- Carries the moving end of an upright cable chain beside a lift slide that travels 450 mm.
- Datum: the slide's left wall, its top edge, and the plane on which the chain's end bracket sits, square to that wall.
- Chain: 66 mm wide, centred 88 mm out from the wall. Its bracket has two M5 threads, 22 mm to each side of that centre and 38 mm below the slide's top. The links rise from there, 9 mm behind the plane, and must not swing outward or forward.
- Slide wall: 4.76 mm thick, two 6.6 mm holes 44 mm behind the plane, 26 and 62 mm below the top.
- A cable opening's rim begins 81 mm below the top. A motor plug comes up to 93 mm below it.
- Chain and cables weigh under 1 kg; allow 50 N in any direction for a snag.
- 80 a year.

A bracket standing out 130 mm from the slide must not shake with each lift, so I fold it from 4.76 mm steel sheet, laser-cut and powder-coated. There are two bends of 5 mm inner radius.

The foot lies on the slide's wall and is 66 mm high, which fits between the slide's top and the cable opening. Two M6 screws, 36 mm apart, hold it.

Out at the chain the plate grows to 205 mm. It backs the first four links or so and keeps them from swinging forward, and a 28 mm lip on the outer edge, 4 mm from the chain, keeps them from swinging out. Between chain and slide there is nothing to guide, so the plate is cut away there above the foot, with a slanted step.

A 50 N pull on the chain's bracket, square to the sheet, acts 86 mm from the foot: 4,300 / (66 × 4.76² / 6) = 17 MPa.

The model, in CadQuery:

```python
"""Chain arm.

x = 0 is the slide's middle, and the outside of its left wall is x = -94.76.
y = 0 is the plane on which the chain's end bracket sits; y runs to the rear.
z = 0 is the foot's lower edge, 76.6 below the slide's top edge.
"""

import cadquery as cq

T5 = 4.76
CLEAR = {3: 3.4, 4: 4.5, 5: 5.5, 6: 6.6, 8: 9, 10: 11, 12: 13.5, 16: 17.5}  # ISO 273 medium


def grid(xs, ys):
    return [(x, y) for x in xs for y in ys]


def about(centre, *offsets):
    """Both sides of a centre."""
    return sorted(centre + side * offset for offset in offsets for side in (-1, 1))


Z_CHAIN_W = 66
CHAIN_TAB = 26
CHAIN_SCREWS = about(0, 22)
Z_CHAIN_X = -183
Z_CHAIN_MOVING = 180
POST_W = 84
BRACKET_BEND = 5
ARM_Z, ARM_H, ARM_FOOT_H, ARM_LIP, ARM_FOOT_D = 128, 205, 66, 28, 58
ARM_SCREWS = grid([44], about(ARM_FOOT_H / 2, 18))
SLIDE_INNER_W = 180
SLIDE_W = SLIDE_INNER_W + 2 * T5

lip, wall = Z_CHAIN_X - POST_W / 2, -SLIDE_W / 2  # outer faces
inner = Z_CHAIN_X + Z_CHAIN_W / 2
outer_bend = BRACKET_BEND + T5

# bent sheet
part = (
    cq.Workplane("XY")
    .moveTo(lip, ARM_LIP)
    .lineTo(lip, BRACKET_BEND)
    .tangentArcPoint((lip + outer_bend, -T5), relative=False)
    .lineTo(wall - outer_bend, -T5)
    .tangentArcPoint((wall, BRACKET_BEND), relative=False)
    .lineTo(wall, ARM_FOOT_D)
    .lineTo(wall - T5, ARM_FOOT_D)
    .lineTo(wall - T5, BRACKET_BEND)
    .tangentArcPoint((wall - outer_bend, 0), relative=False)
    .lineTo(lip + outer_bend, 0)
    .tangentArcPoint((lip + T5, BRACKET_BEND), relative=False)
    .lineTo(lip + T5, ARM_LIP)
    .close()
    .extrude(ARM_H)
)

# clearance above the foot
part = part.cut(
    cq.Workplane("XZ")
    .polyline([
        (inner, ARM_H),
        (inner, ARM_FOOT_H + 36),
        (inner + 24, ARM_FOOT_H),
        (0, ARM_FOOT_H),
        (0, ARM_H),
    ])
    .close()
    .extrude(2 * ARM_FOOT_D, both=True)
)

# screws to the slide
part = part.cut(
    cq.Workplane("YZ", origin=(wall, 0, 0))
    .pushPoints(ARM_SCREWS)
    .circle(CLEAR[6] / 2)
    .extrude(-T5)
)

# screws of the chain's end bracket
part = part.cut(
    cq.Workplane("XZ", origin=(0, -T5, 0))
    .pushPoints(grid([Z_CHAIN_X + x for x in CHAIN_SCREWS], [Z_CHAIN_MOVING - CHAIN_TAB / 2 - ARM_Z]))
    .circle(CLEAR[5] / 2)
    .extrude(-T5)
)

result = part
```
